- Seals the drain of a small water tank under a floor robot.
- Datum: the tank's flat underside.
- Drain hole: 5 mm. Round it lies a flat-bottomed seat, 12 mm across and 1.6 mm deep.
- A flat ABS cover, 2 mm thick, lies on the underside and closes the seat. It is 10 mm wide at its screws and 16 mm at the drain. Two 2.2 mm screws in plastic bosses pull it down, on opposite sides of the drain and 12 and 13 mm from its centre.
- Pressure: about 50 mm of water, 0.5 kPa.
- Tap water with floor detergent, at room temperature. The drain is opened now and then and must seal again.
- 200,000 a year.

With only 0.5 kPa to hold, the risk is not pressure but a thin plastic cover that bows under its screws. The seal must be soft and must recover after each opening, so I choose silicone of 30 Shore A. A flat ring is enough, and die cutting from sheet needs no mould.

The ring is 2 mm thick in a 1.6 mm seat. A rigid cover would squeeze it by 0.4 mm, or 20 %, before it meets the tank's face, so the screws cannot crush it further. This cover bows: taken as a beam of ABS (2,200 MPa), 12 mm wide and resting on its screws 25 mm apart, it yields 1 mm for 54 N, while the ring needs about 100 N per mm. That leaves about 0.14 mm of squeeze at the drain, or 7 %. The ring then presses with 14 N on 79 mm², or 0.18 MPa, against 0.5 kPa of water, so it still seals. A harder rubber would bow the cover more and be squeezed less.

Its outside is 11.2 mm, which leaves 0.4 mm all round to drop it in easily. The bore is 5 mm, like the drain. Squeezed, the rubber spreads in the seat and bulges slightly into the hole. That does no harm, because the tank drains only with the cover off. The sealing face is 3.1 mm wide, so a scratch or a grain of sand does not cross it.

The model, in build123d:

```python
"""Drain gasket, unsqueezed: z = 0 is its face on the seat's floor, 1.6 mm above the tank's underside, and +z points down to the cover."""

from build123d import *

DRAFT = 0.6
DRAIN_D = 5


def discs(d, *at):
    with BuildSketch() as plan:
        with Locations(*(at or [(0, 0)])):
            Circle(d / 2)
    return plan.sketch


def pad(plan, z0, z1, draft=DRAFT, on=Plane.XY, mode=Mode.ADD):
    """Extrudes a plan from level z0 to z1 of the plane on; it narrows on the way by draft."""
    solids = []
    for face in plan.faces():
        solid = Solid.extrude(Pos(0, 0, z0) * face, (0, 0, z1 - z0))
        if draft:
            walls = [wall for wall in solid.faces() if abs(wall.normal_at().Z) < 0.5]
            solid = solid.draft(walls, Plane((0, 0, z0), z_dir=(0, 0, z1 - z0)), draft)
        solids.append(on * solid)
    add(solids, mode=mode)


with BuildPart() as ring:
    pad(discs(DRAIN_D + 6.2) - discs(DRAIN_D), 0, 2, 0)

result = ring.part
```
